Two posts hold the servo of a school robot's fork above its deck. The same piece should serve left and right. Datum: the post's middle; x runs to the rear.
- Deck below and servo block above are 20 mm apart.
- Deck socket: 6.4 mm square, 8.2 deep, at x +5 for the left post and -5 for the right.
- Servo block's socket: the same size, at x -5 for the left post and +5 for the right.
- Thickness across the robot: 10 mm, on the block grid.
- It should also work as an ordinary block: two sockets in each large face, and one beside each connection and in each free edge, for studs 6.4 mm square.
- Load: 0.3 N m fore and aft when the fork is forced.
- Pushed together by hand. 60,000 a year.

The two connections lie on a diagonal, so turning the block by half a turn swaps left for right. One mould makes both.

The body is 20 x 20 x 10 mm with a stud in the middle of the thickness on two opposite edges, 5 mm to either side of centre. Each stud is 8 mm long, nearly the full depth of its socket, because the fork's moment has to be held by the stud's sides. If one stud took it all, it would see 300 N mm / 39 mm³ = 7.7 MPa, which ABS bears easily. How firmly the push fit holds against rocking is to be tested.

Each large face has two sockets on a diagonal, 8.2 mm deep, and the opposite face uses the other diagonal. So every cell keeps a 1.8 mm floor, and the block stays stiff. It is injection moulded: the halves core the faces, and four slides form the edges with their sockets and studs.

CAD program (FreeCAD, mm):

```python
"""Post block. In the left post x points down to the deck, y to the rear and z to the left."""

import math
import FreeCAD as App
import Part
from FreeCAD import Vector

PITCH = 10
CUBE = 2 * PITCH
CELL = PITCH / 2  # middle of a stud or socket from the middle of a face
EDGE = 0.6  # radius of a block's edges
FLOOR_R = 0.4  # radius round the floor of a stud's bore
DRAFT = 0.55
SOCKET = 6.4  # between a socket's walls and ribs
BLOCK_WALL = (PITCH - SOCKET) / 2
WEB = 1.1  # between two sockets
RIB, RIB_PITCH = 1.2, 2.8
LEAD_IN, LEAD_DEPTH = 0.3, 0.7
SOCKET_DEPTH = PITCH - BLOCK_WALL
WINDOW_DEPTH = BLOCK_WALL + 0.2
STUD_GRIP = 0.07
STUD_LENGTH = 8
STUD_TIP = 6.1
STUD_BORE = 4
BORE_CORNER = 0.55


def about(middle, size):
    return middle - size / 2, middle + size / 2


def lean(height, draft=DRAFT):
    """What the draft takes off over that height."""
    return abs(height) * math.tan(math.radians(draft))


def pos(x, y, z=0):
    return App.Placement(Vector(x, y, z), App.Rotation())


def turn(k):
    """k quarter turns about z."""
    return App.Placement(Vector(0, 0, 0), App.Rotation(Vector(0, 0, 1), 90 * k))


def placed(shape, placement):
    return shape.transformed(placement.toMatrix())


def round_outline(centres, radius, z):
    """The wire round equal circles on two or four centres, counterclockwise from the upper left."""
    sweep = 2 * math.pi / len(centres)
    arcs = []
    for i, (x, y) in enumerate(centres):
        start = math.pi / 2 + i * sweep
        circle = Part.Circle(Vector(x, y, z), Vector(0, 0, 1), radius)
        arcs.append(Part.ArcOfCircle(circle, start, start + sweep))
    edges = []
    for arc, following in zip(arcs, arcs[1:] + arcs[:1]):
        edges.append(arc.toShape())
        edges.append(Part.LineSegment(arc.EndPoint, following.StartPoint).toShape())
    return Part.Wire(edges)


def slab(x, y, z, draft=0):
    """A block over the spans x, y and z; draft narrows it from z[0] to z[1]."""
    wires = []
    for height, inset in ((z[0], 0), (z[1], lean(z[1] - z[0], draft))):
        x0, x1 = x[0] + inset, x[1] - inset
        y0, y1 = y[0] + inset, y[1] - inset
        corners = [(x0, y0), (x1, y0), (x1, y1), (x0, y1), (x0, y0)]
        wires.append(Part.makePolygon([Vector(px, py, height) for px, py in corners]))
    return Part.makeLoft(wires, True, True)


def square_core(size, z):
    """A square hollow with round corners, open at z[0]."""
    core = slab(about(0, size), about(0, size), z, draft=DRAFT)
    core = core.makeFillet(BORE_CORNER, [e for e in core.Edges if e.BoundBox.ZLength > 1])
    floor = [e for e in core.Edges if abs(e.CenterOfMass.z - z[1]) < 0.01]
    return core.makeFillet(FLOOR_R, floor)


def stud(length=STUD_LENGTH):
    """A square stud on z = 0, with a narrowed tip, still without its bore."""
    root, waist = SOCKET + STUD_GRIP, length / 2
    corner = 0.6
    narrowing = (root - STUD_TIP) / 2
    tip = lean(waist) + narrowing
    c = root / 2 - corner
    centres = [(-c, c), (-c, -c), (c, -c), (c, c)]
    sections = [
        (0, 0),
        (waist, lean(waist)),
        (length - LEAD_IN, tip - narrowing * LEAD_IN / waist),
        (length, tip + LEAD_IN),
    ]
    return Part.makeLoft([round_outline(centres, corner - inset, z) for z, inset in sections], True, True)


def socket_rib(depth, length):
    """A round-nosed rib below z = 0, from x = 0 outward, with a lead-in at its nose."""
    draft = DRAFT if depth > WINDOW_DEPTH else 0
    centres = [(RIB / 2, 0), (length - RIB / 2, 0)]
    rib = Part.makeLoft([
        round_outline(centres, RIB / 2 + lean(depth, draft), -depth),
        round_outline(centres, RIB / 2, 0),
    ], True, True)
    return rib.cut(slab(about(-RIB, 2 * (RIB + LEAD_IN)), about(0, 2 * RIB), (0, -LEAD_DEPTH), draft=30))


def socket_ribs(sides, depth, length=2 * BLOCK_WALL):
    """Two ribs on each of the sides named (E, N, W, S)."""
    rib = socket_rib(depth, length)
    return [placed(rib, turn("ENWS".index(side)) * pos(SOCKET / 2, y)) for side in sides for y in about(0, RIB_PITCH)]


def socket(ribbed, depth):
    """What a socket takes out below z = 0: its walls are plain, or stand back behind ribs."""
    west, east, south, north = ((PITCH - WEB) / 2 if side in ribbed else SOCKET / 2 for side in "WESN")
    part = slab((-west, east), (-south, north), (0, -depth), DRAFT if depth > WINDOW_DEPTH else 0)
    return part.cut(socket_ribs(ribbed, depth))


def face_sockets(z, quadrants, depth):
    """Sockets in the quadrants of a block's top (z > 0) or bottom; quadrant 0 is +x +y."""
    one = socket("WS", depth)
    if z < 0:
        one = one.mirror(Vector(0, 0, 0), Vector(0, 0, 1))
    return [placed(one, turn(k) * pos(CELL, CELL, z)) for k in quadrants]


def side_face(k):
    """A block's side k (0 is +x), seen from outside with the block's z up."""
    return turn(k) * App.Placement(Vector(PITCH, 0, 0), App.Rotation(Vector(1, 1, 1), 120))


def flat_windows():
    """The socket in the left half of each side of a block that is one pitch thick."""
    window = socket("E", WINDOW_DEPTH)
    return [placed(window, side_face(k) * pos(-CELL, 0)) for k in range(4)]


def flat_cells():
    """Two sockets on a diagonal in each large face."""
    return face_sockets(CELL, (0, 2), SOCKET_DEPTH) + face_sockets(-CELL, (1, 3), SOCKET_DEPTH)


def with_stud(block, k):
    """The block with a hollow stud in the right half of its side k."""
    place = side_face(k) * pos(CELL, 0)
    block = block.fuse(placed(stud(), place))
    block = block.cut(placed(square_core(STUD_BORE, (STUD_LENGTH, 0)), place))
    return block.removeSplitter()


def make_flat_block():
    block = Part.makeBox(CUBE, CUBE, PITCH, Vector(-CUBE / 2, -CUBE / 2, -PITCH / 2))
    block = block.makeFillet(EDGE, block.Edges)
    block = block.cut(flat_cells())
    block = block.cut(flat_windows())
    return with_stud(block, 2)


def make_post_block():
    return with_stud(make_flat_block(), 0)


result = make_post_block()
Part.show(result)
```
